- Carries one pole's 800 A from a changeover switch down to the load cables, behind the switch. Datum: x = 0 on the pole's centre line, y = 0 at the switch's mid-height. Poles are 80 mm apart.
- Top: two copper links, 40 × 10 mm, bolt to its front with one M12 at y = 255.
- Braces hold it at y = 160 and -162, in notches for a 40 × 10 bar on x = 0.
- On three poles it threads upward through a current transformer at y = -204 to -174, with a window of 40.5 × 10.5.
- Bottom: two 240 mm² cable lugs, back to back on its front, on M12 bolts at x = 23, y = -270 and -310. The mains bars in front end at x = -23, so a socket can reach these bolts. The back can't be reached with a spanner.
- Fault: 16 kA for 1 s; the peak pushes neighbours apart with 2.2 N/mm.
- Air 55 °C. 2,400 a year.

The bar must be straight through braces and transformer, and then step 23 mm sideways to bring its lug bolts into view.

- **Section:** 40 × 10 mm of ETP copper gives 800 / 400 = 2 A/mm², and about 3 beside a 13.5 mm bolt hole. It also fills the transformer's window.
- **Crank:** at 45°, it starts just below the transformer, and the full 40 mm width continues through it. I cut it from 10 mm plate, because bending a 40 mm bar edgewise over so short a step would distort it.
- **Ends:** 20 mm of copper beyond each outer hole's centre, half the bar's width, backs links and lugs all round their bolts. The bar is 605 mm long in all.
- **Lug nuts:** seats 16 mm wide and 3.5 mm deep in the back take pressed-in M12 nuts, so one socket from the front does the work. They are at the lower end, and the plain upper end goes through the transformer first.
- **Fault:** 168 mm hangs below the lower brace: 2.2 × 168² / 2 / 2,667 mm³ = 12 MPa.

Tin plating keeps the joints from oxidising.

CAD program (CadQuery, mm):

```python
"""Load bar."""

import math
import cadquery as cq

BAR_W, BAR_T, BAR_HOLE, BAR_END, BAR_STEP = 40, 10, 13.5, 20, 40  # bar end 40 for M12, DIN 43673; 2 A/mm2
BAR_PAD = BAR_STEP + 2 * BAR_END
LOAD_LUG = (23, -290)
BAR_CRANK, BAR_KNEE, BAR_CORNER_R = 45, 10, 8
LUG_NUT_SEAT = 3.5
LINK_BOLT_Y = 255
CLINCH = {4: (5.4, 7.9, 2), 6: (8.7, 11, 4), 8: (10.5, 12.7, 5.5), 12: (16, 24, 10)}  # hole, body, height
DRILL_POINT = 0.3  # of its diameter, at 118 degrees


def lug_holes(lug):
    return [(lug[0], lug[1] + s * BAR_STEP / 2) for s in (1, -1)]


lug = LOAD_LUG
joint_y = LINK_BOLT_Y

(x, y), seat = lug, CLINCH[12][0]
knee = y + BAR_PAD / 2 + BAR_KNEE
run = x / math.tan(math.radians(BAR_CRANK))
mitre = math.tan(math.radians(BAR_CRANK / 2))
left, right = (
    [
        (e, joint_y + BAR_END),
        (e, knee + run + e * mitre),
        (x + e, knee + e * mitre),
        (x + e, y - BAR_PAD / 2),
    ]
    for e in (-BAR_W / 2, BAR_W / 2)
)

bar = (
    cq.Workplane("XY")
    .polyline(left + right[::-1])
    .close()
    .extrude(BAR_T / 2, both=True)
    .edges("|Z and (not >Y)")
    .fillet(BAR_CORNER_R)
)
bar = bar.cut(
    cq.Workplane("XY")
    .pushPoints([*lug_holes(lug), (0, joint_y)])
    .circle(BAR_HOLE / 2)
    .extrude(BAR_T, both=True)
)

# nut seat with its drill point
seat_top = LUG_NUT_SEAT - BAR_T / 2
nut_seat = (
    cq.Workplane("XZ")
    .polyline([
        (0, -BAR_T / 2),
        (seat / 2, -BAR_T / 2),
        (seat / 2, seat_top),
        (0, seat_top + DRILL_POINT * seat),
    ])
    .close()
    .revolve(360, (0, 0), (0, 1))
)
for hole_x, hole_y in lug_holes(lug):
    bar = bar.cut(nut_seat.translate((hole_x, hole_y, 0)))

result = bar
```
